- Job: close the slot between bumper and nose cover on a tracked vehicle, against stones and spray.
- Datum: x rearward from the front, y from the middle plane, z up from the ground.
- Bumper's top edge: z 560 across the front at x 42, out to y ±580; then back to x 196, y ±750, z 540.
- Nose cover's lower edge, on its outer face: z 608 at x 51, out to y ±579; then back to x 200, y ±750, z 578. Its 3 mm sheet lies inside that face and reaches down to z 605 in front.
- The bow plate's rear face is at x 51, its top at z 560.
- The hull sides end at x 54, between z 540 and 603, y ±427 to ±435.
- The nose cover must come off without disturbing this part.
- 40 a year; outdoors, no structural load.

Up to the nose cover's outer face, the slot is 48 mm high in front and 38 mm at the ends, and it turns two corners. A 3 mm strip of 5052 aluminium, laser cut and bent about 42° at each corner, follows it in one piece.

The front face is at x 51 and the back at x 54, so the strip fits between the bow plate and the hull sides and can be welded to both. It reaches 16 mm below the bumper's edge in front and 12 mm at the ends, so spray has no straight way in there. The strip's top edge lies 4 mm below that of the nose cover's outer face, but the cover's own sheet takes up nearly 3 mm of this in front. The gap left there is about 1 mm, and more toward the ends. The cover is still free to lift off, but a strip welded more than 1 mm too high would keep it from seating, so weld it at the drawn height or up to 2 mm lower. The strip tapers from 60 mm in front to 46 mm at its ends, as the slot does.

The model, in CadQuery:

```python
"""Brow."""

import math
import cadquery as cq

BEND_R = 5  # inside radius
WIDTH_Y = 750
PANEL_T = 3
PANEL_KNEE_Z = 680
CHAMFER_ANGLE = 30
CHAMFER_SLOPE = math.tan(math.radians(CHAMFER_ANGLE))
SEAMS = (422, 1363, 1888, 2560)
NOSE_TIP, NOSE_CORNER = (51, 608), (200, 578)
BUMPER_FRONT_ZS = (448, 560)
BUMPER_SIDE_ZS = (420, 540)


def nose_y(x, z):
    """How far out the nose's chamfer lies at x and z."""
    rise = (PANEL_KNEE_Z - NOSE_CORNER[1]) / (SEAMS[0] - NOSE_CORNER[0])
    return WIDTH_Y - (z - PANEL_KNEE_Z - rise * (x - SEAMS[0])) / CHAMFER_SLOPE


def make_brow():
    x, y = NOSE_TIP[0], nose_y(*NOSE_TIP) - 4
    front_bottom, front_top = BUMPER_FRONT_ZS[1] - 16, NOSE_TIP[1] - 4
    end_bottom, end_top = BUMPER_SIDE_ZS[1] - 12, NOSE_CORNER[1] - 4
    dx, dy = NOSE_CORNER[0] - 1 - x, WIDTH_Y - 8 - y
    length = math.hypot(dx, dy)
    angle = math.atan2(dx, dy)

    # The walls stop short of the sharp corner to make room for the bend
    outer_r = BEND_R + PANEL_T
    back = outer_r * math.tan(angle / 2)
    side_bottom = front_bottom + (end_bottom - front_bottom) * back / length
    side_top = front_top + (end_top - front_top) * back / length

    front = cq.Workplane("XY", origin=(x, 0, front_bottom)).box(
        PANEL_T, 2 * (y - back), front_top - front_bottom, centered=(False, True, False)
    )

    side = (
        cq.Workplane(cq.Plane(origin=(x, y, 0), xDir=(dx, dy, 0), normal=(dy, -dx, 0)))
        .polyline([(back, side_bottom), (length, end_bottom), (length, end_top), (back, side_top)])
        .close()
        .extrude(PANEL_T)
    )

    def on_bend(r, a):
        """Point of the bend at radius r, turned by a from the front wall."""
        return (-r * math.cos(a), r * math.sin(a))

    bend = (
        cq.Workplane("XY", origin=(x + outer_r, y - back, front_bottom))
        .moveTo(*on_bend(outer_r, 0))
        .threePointArc(on_bend(outer_r, angle / 2), on_bend(outer_r, angle))
        .lineTo(*on_bend(BEND_R, angle))
        .threePointArc(on_bend(BEND_R, angle / 2), on_bend(BEND_R, 0))
        .close()
        .extrude(side_top - front_bottom)
    )

    wing = side.union(bend)
    return front.union(wing).union(wing.mirror("XZ"))


result = make_brow()
```
